A rubber exhaust flap opens 14 times a second, and needs something to clamp its root and limit its lift. Please design that piece.

Measure from the middle of the row of gas holes, on the outer face of the valve seat: x along the row, y across it, z outward. The fourteen holes are 18 mm across and total 3,560 mm²; the open flap should not throttle them much. The flap is 3 mm thick and covers x = ±169, y = -13 to 35. M6 screws pass through it at y = 26, x = 0, ±76 and ±152, inside spacers 2.5 mm high that set the squeeze. Clamped and warm, its free edge creeps out by about 2 mm.

An oil block stands at x = -160 to -112, with its near side at y = -17. Allow for 1 bar under the flap, in oil at up to 80 °C. Yearly need: 400.

The flap must open far enough for the gas without folding back, so the stop is a strip with one 20° bend. Its flat part clamps the root, and the bend starts at about y = 14, which is 5 mm clear of the holes. The free edge can rise about 9 mm, and 338 x 9 = 3,000 mm² comes close to the area of the holes.

The bent leg is 30 mm long against 27 mm of free flap, so it still backs the edge after 2 mm of creep. Its tip stays nearly 3 mm from the oil block. The bend turns a 4 mm radius to the rubber, where a sharp corner would cut it.

Mild steel S235, 2 mm thick, is laser cut, bent and blackened. One bar under the free flap gives 0.1 x 338 x 27 = 913 N. At the screw row, less its five holes, that is 913 x 26/203 = 117 MPa, half the yield.

CAD program (build123d, mm):

```python
"""First flap stop. x and y are the brief's, but z = 0 is the underside of its flat part, on the spacers, 2.5 mm out from the valve seat."""

from math import cos, radians, sin, tan
from build123d import *

FIRST_VALVE = dict(y=9, length=338, holes=14, screws=5, pitch=76)
SEAT_HIGH = 35
FLAP_ROW = 26
FLAP_ROOT = 14
FLAP_LIFT = 20
STOP_T = 2
STOP_L = 30
CLEAR = {4: 4.5, 5: 5.5, 6: 6.6, 8: 9, 10: 11, 12: 13.5, 16: 17.5}
CUT = Mode.SUBTRACT


def polar(r, angle, centre=(0, 0)):
    return centre[0] + r * cos(radians(angle)), centre[1] + r * sin(radians(angle))


def on_face(place, points, z=0):
    return [place * Pos(x, y, z) for x, y in points]


def valve_row(valve, up):
    return [((k - (valve["screws"] - 1) / 2) * valve["pitch"], up) for k in range(valve["screws"])]


HERE = Location()


def outline(points, plane=Plane.XY, radius=0):
    """A closed outline on a plane. A third number on a point rounds that corner, and radius rounds them all."""
    with BuildSketch(plane) as sketch:
        with BuildLine():
            Polyline(*(point[:2] for point in points), close=True)
        make_face()
        if radius:
            fillet(sketch.vertices(), radius)
        for x, y, r in (point for point in points if len(point) == 3):
            fillet(sketch.vertices().sort_by_distance((x, y, 0))[0], r)
    return sketch.sketch


def sink(places, profile):
    """Cuts a round hole of that half section at each place."""
    with BuildPart() as tool:
        revolve(outline([(0, profile[0][1]), *profile], Plane.XZ), Axis.Z)
    with Locations(*places):
        add(tool.part, mode=CUT)


def drill(places, d, depth, flat=False):
    sink(places, [(d / 2, 0), (d / 2, -depth), (0, -depth - (0 if flat else 0.3 * d))])


valve = FIRST_VALVE

tip = polar(STOP_L, 180 - FLAP_LIFT, (FLAP_ROOT, 0))
knee = (FLAP_ROOT + STOP_T * tan(radians(FLAP_LIFT / 2)), STOP_T)
with BuildPart() as stop:
    with BuildSketch(Plane.YZ) as section:
        add(outline([tip, (FLAP_ROOT, 0), (SEAT_HIGH, 0), (SEAT_HIGH, STOP_T), knee, polar(STOP_T, 90 - FLAP_LIFT, tip)]))
        fillet(section.vertices().sort_by_distance((FLAP_ROOT, 0, 0))[0], 2 * STOP_T)
        fillet(section.vertices().sort_by_distance((*knee, 0))[0], STOP_T)
    extrude(amount=valve["length"] / 2, both=True)
    drill(on_face(HERE, valve_row(valve, FLAP_ROW), STOP_T), CLEAR[6], STOP_T)

result = stop.part
```
